This crank stores and releases the spring energy that snaps a switch over. Datum: where its axis crosses the pinion's. Angles are seen from the right, from the rear upwards, in OFF; it turns 90° towards larger angles.

- Turns on a tapered shaft, 10.6 to 10.2 mm, from 7.5 mm left to 15.5 right.
- Pinion in front: 10-tooth mitre, module 2 at 10 mm pitch radius, 25° pressure angle, three teeth used. The crank's teeth stand at 96°, 132° and 168°.
- Two flat spring guides, 2 mm thick, in the centre plane; 5.2 mm eyes at 12 mm radius, at 34° and 214°. 397 N each.
- A coupling's dog, 11.2 to 15.5 mm right, radius 7.6 to 12.7, from 311° to 349°, is driven after 46° of free turn.
- A fixed stop, 12.2 mm high, 7.7 to 17 mm right, starts 14.3 mm behind the axis and ends both strokes.
- The tooth load reaches 2 kN if forced.

Gear teeth, two pins, a dog window and two stops have to keep their angles to one another, so I make them one piece. The 2 kN tooth load calls for hardened steel. Metal injection moulding in 42CrMo4 forms the shape without cutting teeth, and the flat right-hand face, 15.3 mm from the datum, is what it sinters on.

The pins are 5 mm and solid where they are loaded. With the guide's middle 1.2 mm from the root, bending is 397 × 1.2 / 12.3 = 39 MPa. The columns behind them are cored at 3.8 mm, so that they don't become thick lumps.

The dog window runs from 264° to 350°: the dog's 38°, 46° of free turn and 2° for draft and clearance. Two wings, 6 mm off the axis lines, land on the upper face of the stop in OFF and the lower one in ON. Their ends are thickened to 7.3 mm along the axis to spread the blow. The bore tapers with the shaft and clears it by 0.1 mm all round.

The model, in CadQuery:

```python
"""Spring crank."""

import cadquery as cq
from math import acos, asin, atan, cos, degrees, pi, radians, sin, tan

DRAFT = 0.5
CAST_DRAFT = 1
DEAD_CENTRE = 56  # from OFF
FREE_PLAY = 46  # between crank and contacts: on opening the springs have a run of 12 before they strike
MODULE, TEETH, PRESSURE_ANGLE, BACKLASH = 2, 10, 25, 0.2
SECTOR_TEETH, FIRST_TOOTH = 3, 30  # the pinion's first tooth stands so far before the mesh in OFF
TOE = 7.5
GEAR_R = 13.4
CRANK_BACK = 15.3
CRANK_WEB = 11
CRANK_RIM = 14
CRANK_R = 12
CRANK_PIN = 5
STOP_HALF, STOP_LEFT, WING_R, WING_TIP, WING = 6, 8, 21, 20, 48
DOG = 40
DOG_END = 350
HUB_SHAFT_R = 5.3
HUB_FLOOR = -7.5
GUIDE_T = 2
PIN_OFF = 90 - DEAD_CENTRE
PIN_Y, PIN_Z = CRANK_R * cos(radians(PIN_OFF)), CRANK_R * sin(radians(PIN_OFF))


def side(x):
    """Workplane across the shaft at x."""
    return cq.Workplane("YZ", origin=(x, 0, 0))


def polar(r, angle):
    return r * cos(radians(angle)), r * sin(radians(angle))


def wedge(x, end, first, last):
    """Wedge between two angles, reaching beyond the rim; it narrows from x to end."""
    corners = [(0, 0), polar(40, first), polar(40, last)]
    return side(x).polyline(corners).close().extrude(end - x, taper=CAST_DRAFT)


def bevel_sector(heel, first):
    """Mitre gear teeth, spherical involutes, whose cone has its apex at the origin."""
    pitch, module = pi / 4, 2 * sin(pi / 4) / TEETH
    base, tip, root = asin(sin(pitch) * cos(radians(PRESSURE_ANGLE))), pitch + atan(module), pitch - atan(1.25 * module)
    involute = lambda cone: acos(cos(cone) / cos(base)) / sin(base) - acos(tan(base) / tan(cone))
    flare = lambda cone: 0.4 * (cone < base)  # gives the root its draft
    half = lambda cone: degrees((pi / 2 - BACKLASH / MODULE / 2) / TEETH + involute(pitch) - involute(max(cone, base))) + flare(cone)
    sections = []
    for at in (TOE, heel):
        section = side(at).moveTo(0, 0)
        for n in range(SECTOR_TEETH):
            for hand, cones in ((-1, (root, pitch, tip)), (1, (tip, pitch, root))):
                flank = [polar(at * tan(cone), first + n * 360 / TEETH + hand * half(cone)) for cone in cones]
                section = section.lineTo(*flank[0]).spline(flank[1:], includeCurrent=True)
        sections.append(section.close().val())
    teeth = cq.Workplane(obj=cq.Solid.makeLoft(sections, True))
    blank = side(heel + 1).circle(GEAR_R).extrude(TOE - heel - 2, taper=CAST_DRAFT)
    return teeth.intersect(blank)


pins, parting = [(PIN_Y, PIN_Z), (-PIN_Y, -PIN_Z)], CRANK_BACK
wing = [(9, STOP_HALF), (WING_TIP, STOP_HALF), (WING_TIP, STOP_HALF + 1.8), polar(WING_R, WING), polar(10, WING)]
anvil = [*wing[:3], (WING_TIP - 1, STOP_HALF + 3.5), (9, STOP_HALF + 3.5)]

part = bevel_sector(GEAR_R + 0.5, 180 - FIRST_TOOTH - (SECTOR_TEETH - 1.5) * 360 / TEETH)
part = part.union(side(parting).circle(CRANK_RIM).extrude(GEAR_R + 0.5 - parting))

# the web spans more than half a turn, in two overlapping wedges
span = wedge(parting, CRANK_WEB, 205, 330).union(wedge(parting, CRANK_WEB, 290, 360 + WING))
web = side(parting).circle(CRANK_RIM - 0.1).extrude(CRANK_WEB - parting, taper=CAST_DRAFT)
part = part.union(web.intersect(span))

for corners, end in ((wing, CRANK_WEB), (anvil, STOP_LEFT)):  # the wings meet the stop in OFF and ON
    for points in (corners, [(-z, -y) for y, z in corners]):
        part = part.union(side(parting).polyline(points).close().extrude(end - parting, taper=DRAFT))

# hub
part = part.union(side(parting).circle(7.1).extrude(HUB_FLOOR + 0.2 - parting, taper=DRAFT))

# pin bosses, the arm between them, and the pins
boss_end = GUIDE_T / 2 + 0.2
part = part.union(side(parting).pushPoints(pins).circle(8 / 2).extrude(boss_end - parting, taper=CAST_DRAFT))
part = part.union(
    side(parting)
    .transformed(rotate=(0, 0, PIN_OFF))
    .rect(2 * CRANK_R, 4)
    .extrude(boss_end - parting, taper=CAST_DRAFT)
)
part = part.union(side(boss_end).pushPoints(pins).circle(CRANK_PIN / 2).extrude(-4 - boss_end, taper=DRAFT))
part = part.cut(side(parting).pushPoints(pins).circle(3.8 / 2).extrude(4 - parting, taper=2))

# shaft bore
part = part.cut(side(HUB_FLOOR).circle(HUB_SHAFT_R + 0.1).extrude(parting - HUB_FLOOR, taper=DRAFT))

# room for the dog, around the hub
core = side(CRANK_WEB).circle(7.3).extrude(parting - CRANK_WEB, taper=-CAST_DRAFT)
part = part.cut(wedge(CRANK_WEB, parting, DOG_END - DOG - FREE_PLAY, DOG_END).cut(core))

result = part
```
